The wearer of a light fingerless glove pulls it on by its wrist end, often with a weak hand. One layer of cloth is limp there and hard to grip. A second layer on the palm side is to stiffen that end.

- The glove lies 102 mm wide, in cloth 1.5 mm thick.
- Between the wrist edge and the thumb hole there are 37 mm at the narrowest place.
- The wrist edge slopes slightly across the palm; the part is sewn on to follow it.
- It must stay soft enough to bend round the wrist, and have nothing that catches on a sleeve.
- 30,000 needed a year.

Cloth of the glove's own kind, 1.5 mm thick, doubles the wrist end to 3 mm. That is enough to get hold of, and it still bends round the wrist, where a plastic or webbing insert would make a hard edge.

The part is a plain die-cut strip of 100 x 36 mm. Its length covers the palm side almost from edge to edge, so there is double cloth wherever the wearer takes hold. Its height uses nearly all of the 37 mm below the thumb hole, without running into it. The corners are rounded to 5 mm, so none stands up to catch on a sleeve.

CAD program (OpenSCAD, mm):

```openscad
// Mirror band.

$fn = 96;

cloth_t = 1.5;
mirror_band = [100, 36, 5];  // width, length, corner radius

module oblong(width, length, radius) {
    offset(r = radius)
        square([width - 2 * radius, length - 2 * radius], center = true);
}

linear_extrude(height = cloth_t)
    oblong(mirror_band[0], mirror_band[1], mirror_band[2]);
```
